For a survey drone's fuselage, design the lower half of the skin. Datum: body centre in the arm plane; y aft, z up.

- Meets the upper skin at z = 0.
- Four arm sockets, 23.2 mm round, leave at 45°; their axes cross the centre line at y = ±17.5. Up to 100 mm from that crossing the sockets are 26 mm round; from 118.7 mm a 30.4 mm screw collar turns on each.
- Two 18 mm square leg bars leave the chassis at (±50, 0, -28), sloping down and out at 55° from vertical; the upper skin reaches down to them.
- Chassis floor at z = -40.5, with M3 threads at (±47, ±92). An equipment module bears against the belly at z = -45 and covers it as far aft as y = 51; it is open above and has a drain of its own.
- 5.5 mm hexagon spacers pass at (±47, -82) and (±47, 44); cables pass at y = -82, within 14 mm of centre.
- The battery, above z = -39, forms the tail aft of y = 121; its side latches reach forward to y = 105 between z = -34 and -15.
- Four 3 mm light pipes (x = -16, -9, -2, 5) and an M8 button (x = 14) face forward at z = -29, before a 58 x 15 mm board with screws at x = ±25.
- Carries only itself and these devices; rain, outdoors. 100 a year.

This is a large, thin shape with openings on every side and hardly any load to carry. At 100 a year a mould would not pay, so it is sintered in PA12, then filled, sanded and painted. The wall is 1.8 mm.

A lip 1.2 mm thick stands 3 mm up inside the upper skin with 0.2 mm of play. It aligns the halves and sheds rain. It is interrupted at the arms and legs, where the sockets and bars pass.

The chassis floor lies above the belly skin, so 7 mm posts fill the gap at the four screws; without them the screws would pull the skin in. Spacers get 7 mm holes and the cables a 36 x 16 mm opening.

Lamps and button sit in a recess in the chin, with two posts behind it for the board. Water that gets in leaves by three 2.5 mm drains along the centre line, and by the cable opening and the spacer holes, which have no rim. Only the two rear drains, at y = 70 and 116, lead outside; the front one and the other openings lead into the module. It has a drain of its own, but its devices and plugs must stand dripping water.

CAD program (CadQuery, mm):

```python
"""Lower hull."""

import math
import cadquery as cq

ARM_HEIGHT = 311
ARM_OFFSET = 17.5                         # each arm's axis crosses the centre line this far from the middle
CORNERS = [(-1, -1), (1, -1), (1, 1), (-1, 1)]
SIDES = (1, -1)
PRINT_GAP = 0.2
SEAM_GAP = 0.4
CLEAR = {2: 2.4, 2.5: 2.9, 3: 3.4, 4: 4.5}
DRAIN_D = 2.5
TAPPING_PILOT = {2.2: 1.7, 2.9: 2.3}
BOARD_T, SHEET_T = 1.6, 1.5
WALL, LIP_T, LIP_H = 1.8, 1.2, 3
LIP_SPANS = [(-160, -101), (-37, -10), (10, 37), (101, 117)]    # between the arm roots and legs
NOSE_Y, NOSE_HALF, NOSE_BULGE, NOSE_LEAN = -144, 32, 3, 5
TAIL_Y, TAIL_HALF = 151, 32
SHOULDER_X, SHOULDER_Y, WAIST_X = 62.5, 90, 53.5
CORNER_R, SHOULDER_R = 12, 6
CABIN_TOP = 50                            # clear above the arm roots; the lower hull ends far below
BELLY_Z, BELLY_X, BILGE_Z = -45, 52, -38
CHIN_Z, CHIN_Y = -21, 110
STUB_END, STUB_BLEND = 118, 6
STUB_FLARE = [(48, 26), (80, 22), (95, 17.6), (106, 14.6), (STUB_END, 13.2)]      # station, radius
PANEL_Y, PANEL_Z, PANEL_HALF, PANEL_H = -124, -29, 22, 13       # recess in the chin for lamps and button
LAMP_XS = (-16, -9, -2, 5)
LAMP_STEM_D = 3
BUTTON_X = 14
BUTTON_THREAD = 8
STATUS_BOARD, STATUS_SCREW_X, STATUS_STAND = (58, 15), 25, 5
BELLY_PORT, BELLY_PORT_Y = (36, 16), -82                        # cable way to the lower module
BELLY_DRAINS = [(0, -104), (0, 70), (0, 116)]
FRAME_IN = 44
FRAME_T = 6
FRAME_HALF_H = 39
FRAME_OUT, FRAME_MID = FRAME_IN + FRAME_T, FRAME_IN + FRAME_T / 2
RAIL_YS, HULL_SCREW_Y = (-82, -44, 44, 82), 92
HANGER_YS = RAIL_YS[0::2]
FLOOR_Z = -FRAME_HALF_H - SHEET_T
CASE_Z = (-39, 38.6)
CASE_OVERTRAVEL = 1                                             # free way past the latched place, so that both barbs click in
TAIL_SEAM_Y = 121
LATCH_Z = (-34, -15)
LATCH_PAD_Y = 105
SOCKET_WAIST_D = 23.2
SOCKET_WAIST = (100, 128)
SKID_X = 158.5
SKID_SLEEVE_D = 17.5
LEG_SPLAY, ROOT_SPLAY, KNEE = 19.3, 55, 278
ROOT_BAR = 18
HANGER_AF = 5.5

ARMS = [cq.Location((0, sy * ARM_OFFSET, 0), (0, 0, math.degrees(math.atan2(sy, sx)))) for sx, sy in CORNERS]
FLANKS = [cq.Location((0, 0, 0), (0, 0, 0)), cq.Location((0, 0, 0), (0, 0, 180))]
LEG = cq.Location((SKID_X, 0, SKID_SLEEVE_D / 2 - ARM_HEIGHT), (0, -LEG_SPLAY, 0))
KNEE_AT = (LEG * cq.Location((0, 0, KNEE))).toTuple()[0]
ROOT = cq.Location(KNEE_AT, (0, -ROOT_SPLAY, 0))
ROOT_L = (KNEE_AT[0] - FRAME_OUT) / math.sin(math.radians(ROOT_SPLAY))
ROOT_FOOT_Z = (ROOT * cq.Location((0, 0, ROOT_L))).toTuple()[0][2]
PANEL = cq.Plane.named("XZ", (0, PANEL_Y, PANEL_Z))
STATUS_PLACE = -WALL - STATUS_STAND - BOARD_T                   # height of the status board over the panel
HANGERS = [(s * FRAME_MID, y) for s in SIDES for y in HANGER_YS]
STATUS_SCREWS = [(s * STATUS_SCREW_X, 0) for s in SIDES]


def block(x, y, z):
    """A box between two values on each axis."""
    return cq.Workplane("XY", origin=(sum(x) / 2, sum(y) / 2, sum(z) / 2)).box(
        abs(x[1] - x[0]), abs(y[1] - y[0]), abs(z[1] - z[0])
    )


def posts(places, d, z0, z1, plane=cq.Plane.named("XY")):
    """Cylinders square to a plane, from z0 to z1."""
    return cq.Workplane(plane).workplane(offset=z0).pushPoints(places).circle(d / 2).extrude(z1 - z0)


def rounded(size, r):
    """A rounded rectangle, to extrude or loft."""
    return cq.Sketch().rect(*size).vertices().fillet(r)


def inset_line(points, inset):
    """An open polyline, moved to its left by inset."""
    ways = [cq.Vector(b[0] - a[0], b[1] - a[1]).normalized() for a, b in zip(points, points[1:])]
    normals = [cq.Vector(-w.y, w.x) for w in ways]
    pairs = zip([normals[0], *normals], [*normals, normals[-1]])
    shifts = [(m + n) * (inset / (1 + m.dot(n))) for m, n in pairs]
    return [(p[0] + s.x, p[1] + s.y) for p, s in zip(points, shifts)]


def fuselage_plan(inset, z, lean=0):
    nose, tail = NOSE_Y + lean, TAIL_Y - lean
    plan = (
        cq.Workplane("XY", origin=(0, 0, z))
        .moveTo(-NOSE_HALF, nose)
        .threePointArc((0, nose - NOSE_BULGE), (NOSE_HALF, nose))
        .lineTo(SHOULDER_X, -SHOULDER_Y)
        .threePointArc((WAIST_X, 0), (SHOULDER_X, SHOULDER_Y))
        .lineTo(TAIL_HALF, tail)
        .threePointArc((0, tail + 1), (-TAIL_HALF, tail))
        .lineTo(-SHOULDER_X, SHOULDER_Y)
        .threePointArc((-WAIST_X, 0), (-SHOULDER_X, -SHOULDER_Y))
        .close()
        .val()
    )
    plan = plan.fillet2D(CORNER_R, [v for v in plan.Vertices() if abs(v.Center().y) > SHOULDER_Y + 1])
    plan = plan.fillet2D(SHOULDER_R, [v for v in plan.Vertices() if abs(v.Center().x) > SHOULDER_X - 0.1])
    return plan.offset2D(-inset)[0] if inset else plan


def cabin(inset=0.0):
    """The faceted body, inset from the outside."""
    upper = cq.Solid.extrudeLinear(fuselage_plan(inset, 0), [], cq.Vector(0, 0, CABIN_TOP))
    lower = cq.Solid.makeLoft([fuselage_plan(inset, 0), fuselage_plan(inset, BELLY_Z - 1, NOSE_LEAN)], True)
    run = (-NOSE_Y - CHIN_Y) / (CHIN_Z - BELLY_Z)
    keel = inset_line(
        [(-CHIN_Y + BELLY_Z * run, 0), (-CHIN_Y, BELLY_Z), (CHIN_Y + 16, BELLY_Z), (CHIN_Y + 16 - BELLY_Z * run, 0)],
        inset,
    )
    flare = (2 * SHOULDER_X - BELLY_X, 2 * BILGE_Z - BELLY_Z)
    bilge = inset_line([(-flare[0], flare[1]), (-BELLY_X, BELLY_Z), (BELLY_X, BELLY_Z), flare], inset)
    return (
        cq.Workplane(obj=upper)
        .union(cq.Workplane(obj=lower))
        .intersect(cq.Workplane("YZ").polyline([*keel, (200, 200), (-200, 200)]).close().extrude(200, both=True))
        .intersect(cq.Workplane("XZ").polyline([*bilge, (100, 200), (-100, 200)]).close().extrude(200, both=True))
    )


def stub(inset=0.0):
    """The flared root of an arm, along x."""
    flare = [(s, r - inset) for s, r in STUB_FLARE]
    return (
        cq.Workplane("XZ")
        .moveTo(*flare[0])
        .spline(flare[1:], includeCurrent=True)
        .lineTo(flare[-1][0], 0)
        .lineTo(flare[0][0], 0)
        .close()
        .revolve(360, (0, 0, 0), (1, 0, 0))
    )


def fuselage(inset=0.0):
    """Cabin and arm roots as one skin."""
    body = cabin(inset)
    root = stub(inset).val()
    for (sx, sy), arm in zip(CORNERS, ARMS):
        body = body.union(cq.Workplane(obj=root.moved(arm)))
        if not inset:
            # the seam where the arm root leaves the cabin's side
            seam = cq.selectors.BoxSelector((sx * 45, sy * 30, -30), (sx * 70, sy * 105, 30), boundingbox=True)
            body = body.edges(seam).fillet(STUB_BLEND)
    return body


def shell():
    """The fuselage's wall, before it is parted."""
    body = fuselage().cut(fuselage(WALL))
    socket = posts([(0, 0)], SOCKET_WAIST_D + 2 * PRINT_GAP, SOCKET_WAIST[0], STUB_END + 1, cq.Plane.named("YZ")).val()
    for arm in ARMS:
        body = body.cut(cq.Workplane(obj=socket.moved(arm)))
    bar = cq.Workplane("XY").box(
        ROOT_BAR + 2 * PRINT_GAP, ROOT_BAR + 2 * PRINT_GAP, ROOT_L + 6, centered=(True, True, False)
    ).val()
    for flank in FLANKS:
        body = body.cut(cq.Workplane(obj=bar.moved(flank * ROOT)))
    return body


def band(outer, inner):
    """A layer of the cabin between two insets, for lips."""
    return cabin(outer).cut(cabin(inner))


def make_lower_hull():
    """Its lip stands up inside the upper hull: it sets the halves in line and sheds rain."""
    hull = shell().intersect(block((-120, 120), (-170, 170), (BELLY_Z - 1, 0)))

    # The parting dips to each leg root, so that both hulls close round it.
    half = ROOT_BAR / 2 + PRINT_GAP + 0.1
    for s in SIDES:
        hull = hull.cut(block((s * FRAME_OUT, s * SHOULDER_X), (-half, half), (ROOT_FOOT_Z - 2, 1)))

    # The opening in the tail; its notches take the latches, and so the battery one way up only.
    hull = hull.cut(
        block((-70, 70), (TAIL_SEAM_Y - CASE_OVERTRAVEL, 170), (CASE_Z[0] - SEAM_GAP, CASE_Z[1] + SEAM_GAP))
    ).cut(block((-70, 70), (LATCH_PAD_Y - CASE_OVERTRAVEL, 170), (LATCH_Z[0] - 0.5, LATCH_Z[1] + 0.5)))

    lip_foot = band(1.2, WALL + PRINT_GAP + LIP_T)
    lip = band(WALL + PRINT_GAP, WALL + PRINT_GAP + LIP_T)
    for span in LIP_SPANS:
        hull = hull.union(lip_foot.intersect(block((-70, 70), span, (-LIP_H, -0.3))))
    for span in LIP_SPANS:
        hull = hull.union(lip.intersect(block((-70, 70), span, (-1, LIP_H))))

    panel = block(
        (-STATUS_BOARD[0] / 2, STATUS_BOARD[0] / 2),
        (-160, PANEL_Y + WALL),
        (BELLY_Z, PANEL_Z + PANEL_H / 2 + WALL + 1),
    ).intersect(cabin(1.2))
    mouth = (
        cq.Workplane(PANEL)
        .placeSketch(
            rounded((2 * PANEL_HALF, PANEL_H), 2),
            rounded((2 * PANEL_HALF + 8, PANEL_H + 1), 2).moved(cq.Location((0, 0, 25))),
        )
        .loft()
    )
    hull = (
        hull.union(panel)
        .cut(mouth)
        .union(posts(STATUS_SCREWS, 6, STATUS_PLACE + BOARD_T, STATUS_PLACE + BOARD_T + STATUS_STAND + 0.5, PANEL))
        .cut(posts(STATUS_SCREWS, TAPPING_PILOT[2.2], STATUS_PLACE, STATUS_PLACE + 7.3, PANEL))
        .cut(posts([(x, 0) for x in LAMP_XS], LAMP_STEM_D + PRINT_GAP, -WALL - 1, 1, PANEL))
        .cut(posts([(BUTTON_X, 0)], BUTTON_THREAD + PRINT_GAP, -WALL - 1, 1, PANEL))
    )

    seats = [(sx * FRAME_MID, sy * HULL_SCREW_Y) for sx, sy in CORNERS]
    port = (
        cq.Workplane("XY", origin=(0, BELLY_PORT_Y, BELLY_Z - 3))
        .placeSketch(rounded(BELLY_PORT, 5))
        .extrude(6)
    )
    return (
        hull.union(posts(seats, 7, BELLY_Z + 1, FLOOR_Z))
        .cut(posts(seats, CLEAR[3], BELLY_Z - 1, FLOOR_Z))
        .cut(posts(HANGERS, HANGER_AF + 1.5, BELLY_Z - 1, FLOOR_Z))
        .cut(posts(BELLY_DRAINS, DRAIN_D, BELLY_Z - 1, FLOOR_Z))
        .cut(port)
    )


result = make_lower_hull()
```
